Two open channels form a forklift's mast, and the fork carriage's rollers run inside them. Because the rollers press beside the channels' stiff axis, each channel tries to twist about its length. This piece joins the channels at mid-height to resist that.

- Twist from each channel: up to 580 N m, in opposite senses.
- Height above ground: 1,373 mm.
- It is welded to two arms that reach forward from the channels. The arms are 12 mm thick and 75 mm high, with outer faces 762 mm apart, and end 84.5 mm in front of the channels.
- Leads in clips up to 28 mm thick run down the channels' front faces and must pass behind it.
- An M6 earthing point near the middle.
- Indoor use; 120 a year.

Opposite twists at the two ends bend this piece evenly along its whole length, in the horizontal plane. What counts is its thickness from front to back.

A flat bar of 75 x 25 mm S355 does it. At the M6 hole 69 mm of height is left, so the section modulus is 69 x 25² / 6 = 7,190 mm³, and 580 N m gives about 81 MPa. At half the thickness it would be over 320 MPa, too near yield for a mast that lifts all day.

The arms have to pass that same test, because they hand the 580 N m on to the bar. At their present 12 mm of thickness they fail it: 75 x 12² / 6 = 1,800 mm³, so about 322 MPa in the arms, and no less in the welds at the bar's ends. The arms' designer is therefore asked to make them 25 mm thick too, with the extra 13 mm on their outer faces, and this bar must not be made until that is settled. They are welded to the bar with full penetration. That brings them to about 74 MPa and puts their outer faces 788 mm apart.

The bar is sawn to 788 mm, so its ends finish flush with the outer faces of the 25 mm arms. Its height matches theirs, which gives a full-height weld at each end. Standing 84.5 mm ahead of the channels, it leaves the leads more than 50 mm. The earthing thread goes right through, 25 mm from the centre, and is tapped after welding.

CAD program (FreeCAD, mm):

```python
"""Middle tie, drawn lying flat: x runs across the mast, y up from the bar's mid-height (1,373 above ground), z forward from the face that meets the arms."""

import FreeCAD as App
import Part
from FreeCAD import Vector

MAST_HALF = 369
TIE_H = 75
TIE_T = 25
ARM_T = 25  # asked of the arms' designer: 12 would be too near yield
EARTH_SCREW_X = 25

size = 6
holes = [EARTH_SCREW_X]

bar = Part.makeBox(2 * (MAST_HALF + ARM_T), TIE_H, TIE_T, Vector(-MAST_HALF - ARM_T, -TIE_H / 2, 0))
for x in holes:
    bar = bar.cut(Part.makeCylinder(size / 2, TIE_T, Vector(x, 0, 0)))

result = bar
Part.show(result)
```
